- Lifts a soldering iron unit: joins ball nut, rail block and the arm in front. 20 a year.
- Datum: ball screw axis, at the seat under the nut's flange; y to the back, z up.
- Nut: 24 mm body hanging down through the part, flange 40 mm across with flats at y ±15, M4 screws at x ±16.
- Rail block face at y 22, block 58.8 long, centred at z -3.5, with M3 threads 25 x 25 apart.
- The arm's groove, 12.04 high and 2 deep, takes this part's front edge at y -20; M4 screws at x ±11.
- Home flag on the right: M3 at y 9 and 16, z -6.
- Travel 40 up, 50 down. Rubber pads at x ±10, y 17, z 68 and -85 must meet this part 1 to 2 mm past each end.
- Cover walls at x ±35.5.
- Worst load: tip stalled on the work, 280 N up at y -79.

Three interfaces stand square to each other, so I mill one T-shaped piece from an aluminium block and bore the nut's seat first.

The shelf is 46 wide and 12 high, which makes its front edge the tongue for the arm's groove. A stalled tip bends it through the nut bore: 280 N x 79 mm = 22 N m. Bore and nut threads leave 13.9 mm of width there, so the stress is 22,100 / (13.9 x 12² / 6) = 66 MPa, about a quarter of yield.

Behind stands a wall 6 mm thick and 60 long. It is longer than the rail block, so the wall meets the pads and the block's end caps never do, 1.5 mm past either end of travel. The wall's front lies at y 16, 1 mm behind the nut's flat, and its M3 heads are sunk to stay clear of the nut.

The arm's threads at x ±11 have 12 mm of metal before the bore. On the centreline there would be 8.

CAD program (OpenSCAD, mm):

```openscad
// Z slide.

$fn = 96;
eps = 0.01;

PITCH = [[2, 0.4], [2.5, 0.45], [3, 0.5], [4, 0.7], [5, 0.8], [6, 1], [8, 1.25]];
CLEARANCE = [[2, 2.4], [2.5, 2.9], [3, 3.4], [4, 4.5], [5, 5.5], [6, 6.6], [8, 9]];
COUNTERBORE = [[2, 4.4], [2.5, 5.2], [3, 6.2], [4, 8.2], [5, 9.8], [6, 11]];

// MGN15H
block_height = 16;
block_across = 25;
block_along = 25;

lead_in = 0.4;
thin = 1;
z_plate_front = 366;
screw_y = 329;
z_block_z = 454.5;
z_groove = 1;
slide_w = 46;
slide_front = 309;
slide_z = [446, 458];
slide_wall = 6;
slide_wall_l = 60;  // the wall is longer than the rail block, and meets the pads
nut_d = 24;
nut_holes = 32;
arm_t = 8;

slide_t = slide_z[1] - slide_z[0];
front = slide_front - screw_y;
back = z_plate_front + z_groove - block_height - screw_y;
wall_z = z_block_z - slide_z[1];

// A 45 degree chamfer at the mouth of a hole; z points out of the face.
module lead(d, width = lead_in) {
    translate([0, 0, -width])
        cylinder(h = width + eps, r1 = d / 2, r2 = d / 2 + width + eps);
}

// The thread for a screw; a blind one runs 1.5 pitches past the tip, and its drill 2 more.
module tapped(d, length, grip) {
    pitch = lookup(d, PITCH);
    depth = ceil(2 * (length - grip + 1.5 * pitch)) / 2;
    translate([0, 0, -depth])
        cylinder(h = depth + eps, d = d);
    translate([0, 0, -depth - 2 * pitch])
        cylinder(h = depth + 2 * pitch, d = d - pitch);
}

module through(d, t) {
    translate([0, 0, -t - eps])
        cylinder(h = t + 2 * eps, d = d);
}

// A clearance hole up to top above the tapped face, counterbored from the head's seat.
module cleared(d, grip, top) {
    translate([0, 0, -eps])
        cylinder(h = top + 2 * eps, d = lookup(d, CLEARANCE));
    translate([0, 0, grip])
        cylinder(h = top - grip + eps, d = lookup(d, COUNTERBORE));
}

difference() {
    union() {
        translate([-slide_w / 2, front, -slide_t])
            cube([slide_w, back - front, slide_t]);
        translate([-slide_w / 2, back - slide_wall, wall_z - slide_wall_l / 2])
            cube([slide_w, slide_wall, slide_wall_l]);
    }

    // lead screw nut
    through(nut_d + 0.1, slide_t);
    lead(nut_d + 0.1);

    // rail block screws
    for (x = [-1, 1] * block_across / 2, z = [-1, 1] * block_along / 2)
        translate([x, back, wall_z + z])
            rotate([90, 0, 0])
                cleared(3, 3, slide_wall);

    // nut screws
    for (x = [-1, 1] * nut_holes / 2)
        translate([x, 0, 0])
            through(4, slide_t);

    // arm screws
    for (x = [-11, 11])
        translate([x, front, -slide_t / 2])
            rotate([90, 0, 0])
                tapped(4, 16, arm_t);

    // flag screws
    for (y = [9, 16])
        translate([slide_w / 2, y, -slide_t / 2])
            rotate([0, 90, 0])
                tapped(3, 6, thin);
}
```
